The last wheel of a gearbox brings 5 N m to the output shaft at 20 r/min, in both directions.

- Pinion: 14 teeth, module 0.8, pressure angle 20°, profile shift +0.3, straight teeth; axis 19.6 mm away; reduction 2.5:1.
- Shaft: knurled seat, 10.54 mm over its crests, ending at a 15 mm collar.
- Along the shaft from the collar: the next wheel starts 10.9 mm away, and each of the two can float 0.3 mm toward the other.
- Case wall: 16.2 mm from the shaft's axis at the nearest.
- Lubrication: one fill of grease for life.
- 30,000 pieces a year.

At 5 N m this is the most heavily loaded wheel, so it takes nearly all the width there is: 10 mm of the 10.9 mm, which leaves 0.3 mm after the float of both.

The ratio gives 35 teeth on a 14 mm pitch radius. A shift of -0.3 matches the pinion and holds the centre distance. The tips reach 14.56 mm and clear the case by 1.6 mm.

After the mesh's friction loss, the tooth force is 5 / 0.014 = 357 N. Over 10 mm and module 0.8 that is 45 MPa, or about 135 MPa with a form factor of 3. Case-hardened 16MnCr5 carries it and resists wear.

The wheel is a plain disc, turned from bar and hobbed. A web or lightening holes would save little at this size and add work. Its 10.5 mm bore is masked from the carburising, so it stays under 40 HRC, and is ground true to the teeth. It presses onto the knurl with 0.04 mm of interference, which passes the torque without a key. The knurl must be the harder of the two to bite in: 50 HRC or more.

CAD program (CadQuery, mm):

```python
"""Output wheel. Its axis is Z; the face at z = 10 meets the shaft's collar."""

import math
import cadquery as cq


def polar(radius, angle):
    return (radius * math.cos(math.radians(angle)), radius * math.sin(math.radians(angle)))


EDGE = 0.3  # chamfer of the bore's and the rim's edges
PRESSURE_ANGLE = 20
BACKLASH = 0.04  # off the teeth of each gear

module = 0.8
teeth = 35  # 35 / 14 = 2.5
shift = -0.3  # the pinion's, negative, so the centre distance stays standard
width = 10
bore = 10.5

pitch_r = module * teeth / 2
tip = pitch_r + module * (1 + shift)


def tooth_gap():
    """The gap that the hob cuts: involute flanks and a round root, about +X."""
    pressure = math.radians(PRESSURE_ANGLE)
    base = pitch_r * math.cos(pressure)
    root = pitch_r - module * (1.25 - shift)
    foot, top = max(base, root + 0.2 * module), tip + 0.05
    tooth = (math.pi / 2 + 2 * shift * math.tan(pressure)) / teeth - BACKLASH / 2 / pitch_r
    flank = []
    for share in (0, 0.1, 0.35, 0.65, 1):
        radius = foot + share * (top - foot)
        roll = math.acos(min(1, base / radius))
        half = tooth + math.tan(pressure) - pressure - (math.tan(roll) - roll)
        flank.append(polar(radius, 180 / teeth - math.degrees(half)))
    other = [(x, -y) for x, y in flank]
    return (
        cq.Workplane("XY")
        .moveTo(*other[0])
        .spline(other[1:], includeCurrent=True)
        .lineTo(top, other[-1][1])
        .lineTo(top, flank[-1][1])
        .lineTo(*flank[-1])
        .spline(flank[-2::-1], includeCurrent=True)
        .threePointArc((root, 0), other[0])
        .close()
        .extrude(width)
        .val()
    )


def wheel_outline():
    """The blank of a wheel, round its section from the bore's rear mouth."""
    bore_r = bore / 2
    return [
        (bore_r + EDGE, 0),
        (tip - EDGE, 0),
        (tip, EDGE),
        (tip, width - EDGE),
        (tip - EDGE, width),
        (bore_r + EDGE, width),
        (bore_r, width - EDGE),
        (bore_r, EDGE),
    ]


# A tooth stands on +X.
gap = tooth_gap()
gaps = (
    cq.Workplane("XY")
    .polarArray(0, 180 / teeth, 360, teeth)
    .eachpoint(lambda loc: gap.moved(loc))
)

result = (
    cq.Workplane("XZ")
    .polyline(wheel_outline())
    .close()
    .revolve(360, (0, 0, 0), (0, 1, 0))
    .cut(gaps)
)
```
